A 4 mm sensor lead has to run the length of a pallet fork without touching the chassis leg that moves up and down inside it. The fork is an inverted channel. Its lead enters at the carriage plate, 75 mm from the fork's centreline, through a 7 mm hole. Along that line stands a 15 mm wide steel rib, 800 mm long, whose flat top is 12 mm below the underside of the fork's web. The channel's inside corner, bent to a 12 mm radius, curves down from the web to the rib's outer edge, and leaves 11 mm above the rib on the lead's line. Fork and rib are welded to the plate, and the first 15 mm from it stay free for these welds. The leg's side is 62 mm from the centreline and ends 790 mm from the plate. The sensor sits on the centreline, its cable end 1,094 mm from the plate. Pallet splinters and grit reach this space. 400 are needed yearly.

The lead needs a hard cover that fits between the rib and the channel's bend and stays out of the leg's path. A 10 mm steel tube with a 1.5 mm wall lies on the rib and against the bend, can be welded to the rib, and keeps 8 mm from the leg. Its 7 mm bore matches the hole in the plate and lets a 4 mm lead slide through.

The tube begins 15 mm from the plate and runs straight for 970 mm, well past the leg's end, before it turns. One bend of 45 degrees then points it toward the sensor, and a last 55 mm brings the mouth to 27 mm from the centreline, about 50 mm short of the sensor's cable end. The bend's radius is 30 mm, three diameters, which a plain bending tool makes without flattening the tube and which the lead passes easily. Both mouths are deburred so that they cannot cut the lead. With a single bend in one plane, the piece turns over for the other fork.

CAD program (build123d, mm):

```python
"""Fork conduit. It keeps the lead beside the leg's path, and turns in toward the sensor beyond the leg's end.
The origin is the middle of its rear mouth, 15 mm from the carriage plate; the tube runs toward -y."""

import math
from build123d import *

CONDUIT_D = 10
CONDUIT_WALL = 1.5
CONDUIT_RUNS = (970, 55)
CONDUIT_BEND = (30, 45)
CONDUIT_BORE = CONDUIT_D - 2 * CONDUIT_WALL
X = Vector(1, 0, 0)
Y = Vector(0, 1, 0)
CUT = Mode.SUBTRACT


def sin(degrees):
    return math.sin(math.radians(degrees))


def cos(degrees):
    return math.cos(math.radians(degrees))


def tan(degrees):
    return math.tan(math.radians(degrees))


FRONT = Plane((0, 0, 0), x_dir=X, z_dir=-Y)  # sketches in x, z; distances run toward -y
CONDUIT_WAY = Vector(sin(CONDUIT_BEND[1]), -cos(CONDUIT_BEND[1]))
CONDUIT_TANGENT = CONDUIT_BEND[0] * tan(CONDUIT_BEND[1] / 2)
CONDUIT_KNEE = -Y * (CONDUIT_RUNS[0] + CONDUIT_TANGENT)
CONDUIT_MOUTH = CONDUIT_KNEE + CONDUIT_WAY * (CONDUIT_TANGENT + CONDUIT_RUNS[1])

with BuildPart() as conduit:
    with BuildLine() as line:
        FilletPolyline((0, 0, 0), CONDUIT_KNEE, CONDUIT_MOUTH, radius=CONDUIT_BEND[0])
    with BuildSketch(FRONT):
        Circle(CONDUIT_D / 2)
        Circle(CONDUIT_BORE / 2, mode=CUT)
    sweep(path=line.wire())

result = conduit.part
```
